Background: the moving jaw of a cable connector is glass-filled nylon and is drawn in by one bolt. The nut is moulded into the jaw and passes the pull to it.

Requirements:
- Thread M8 × 1.25, right through.
- Pull of 7.5 kN toward the jaw's face, taken by nylon round an 8.5 mm bolt hole. Keep the pressure under 60 MPa, as the load is permanent.
- It must not turn in the nylon when the bolt is tightened at 12 N m.
- The nylon round it is a boss 18.5 mm across, ending 10 mm behind the nut's near face; the nut may stand out behind.
- The bolt's tip reaches 20.9 mm past the near face when the jaws meet.
- Outdoors, for twenty years.
- 300,000 a year.

Nylon under permanent load sets the shape. A bare 13 mm hexagon would press on it with over 80 MPa. A round foot, 17 mm across and 2 mm thick, has about 170 mm2 round the bolt hole and brings that down to 44 MPa. It still fits inside the 18.5 mm boss.

Behind the foot the body is a 13 mm hexagon, whose flats stop it turning in the nylon. Its corners are 15 mm across, so the boss keeps a wall of over 1.5 mm round them.

The nut is 17 mm long, more than two thread diameters, and the bolt's tip reaches right through it when the jaws meet. With that much thread, low-carbon steel is left unhardened. It is cold formed from wire without undercuts, then pierced, tapped and zinc flake coated. The hexagon's free end is chamfered.

The part in build123d (millimetres):

```python
"""Nut."""

from build123d import *

BOLT_D = 8
NUT_AF = 13
NUT_L, NUT_FOOT_D, NUT_FOOT_H = 17, 17, 2  # the round foot is moulded into the back, under the boss

with BuildPart() as nut:
    with BuildSketch():
        Circle(NUT_AF / 2 + 1.2)
    extrude(amount=NUT_L)
    chamfer(nut.edges().filter_by(GeomType.CIRCLE), 1)
    with BuildSketch():
        RegularPolygon(NUT_AF / 2, 6, major_radius=False)
    extrude(amount=NUT_L, mode=Mode.INTERSECT)
    with BuildSketch():
        Circle(NUT_FOOT_D / 2)
    extrude(amount=NUT_FOOT_H)
    Hole(BOLT_D / 2)

result = nut.part
```
